- A folding pull by which a camper lifts a hot pot lid with a fingertip or a stick.
- Datum: the middle of its hinge axis, which lies level, 1.15 mm above the lid's floor.
- Hinge: a channel 26.5 mm long with room for a 2.3 mm round, open at both ends and closed over the top. The clip that forms it covers 11 mm to each side of the axis, and is welded to the lid after the pull is laid in place.
- Folded, it must stay below the lid's edge, 6.8 mm above the datum, and within 37 mm of the centre, just short of the strainer holes.
- It must rise at least 90° and stay up by itself.
- The lid weighs 0.6 N with its fittings and rests loose on a rim of 46 mm radius. Raising the pull must not tip it.
- 50,000 a year, in steam and flame.

The channel is open only at its ends, so I bend a D from 2 mm wire whose two tips meet inside it, 1 mm apart. The 3 mm bends start right at the channel's ends and stop it sliding.

It reaches 30 mm. Ten millimetres out, each leg has a knee, and the bow climbs 4 mm. That leaves about 4 mm under it for a fingertip or stick, while its top is 5 mm above the axis, 1.8 mm below the lid's edge. Folded over, through 172°, its bow lies on the floor. Over boiling water the bare wire can near 100 °C and burn a fingertip. A silicone sleeve could char in the flame, so I leave the wire bare and put this line in the pot's instructions: "The lid's pull gets hot. While the pot is hot, lift it only with a stick or a glove."

Pulling up at the bow tips the lid at 0.6 × 46 / (46 + 30) = 0.36 N, so friction must stay below that and still hold the ring up. A 1° preset at the hinge bends makes the tips rub; I estimate 0.05 to 0.2 N, to be tested. The preset is sensitive, so it is gauged at the CNC bender. Hard 301 stainless wire keeps the spring in it.

CAD program (CadQuery, mm):

```python
"""Pull ring, drawn as it sits in the channel, with its ends cocked across the play.

It is made with both hinge bends 1° further than drawn: that is the preset.
"""

from math import tan
import cadquery as cq

WIRE_PLAY = 0.3  # on the diameter, of the wire in the clip's channel
END_CHAMFER = 0.3
CLIP_L, RING_WIRE, RING_BEND = 26.5, 2, 3
RING_W = CLIP_L + 2 * RING_BEND
RING_REACH, RING_GAP = 30, 1  # a D whose ends meet under the clip
RING_KNEE, RING_RISE = 10, 4  # beyond its knees the bow turns up for a fingertip or a stick, and stays below the rim


def ring_corners():
    x, cock = RING_W / 2, WIRE_PLAY / 2
    half = [  # corner, radius of the bend
        (cq.Vector(RING_GAP / 2, -cock, 0), 0),
        (cq.Vector(x, cock, 0), RING_BEND),
        (cq.Vector(x, -RING_KNEE, 0), RING_BEND),
        (cq.Vector(x, -RING_REACH, RING_RISE), x),
    ]
    return half + [(cq.Vector(-at.x, at.y, at.z), radius) for at, radius in reversed(half)]


corners = ring_corners()
diameter = RING_WIRE

points = [corner[0] for corner in corners]
path = []
at = points[0]
for before, (corner, radius), after in zip(points, corners[1:], points[2:]):
    way_in, way_out = (corner - before).normalized(), (after - corner).normalized()
    leg = radius * tan(way_in.getAngle(way_out) / 2)
    start = corner - way_in * leg
    if (start - at).Length > 1e-5:
        path.append(cq.Edge.makeLine(at, start))
    at = corner + way_out * leg
    path.append(cq.Edge.makeTangentArc(start, way_in, at))
path.append(cq.Edge.makeLine(at, points[-1]))

wire = (
    cq.Workplane(cq.Plane(origin=points[0], normal=points[1] - points[0]))
    .circle(diameter / 2)
    .sweep(cq.Wire.assembleEdges(path), transition="transformed")
    .faces("%PLANE")
    .edges()
    .chamfer(END_CHAMFER)
)

result = wire
```
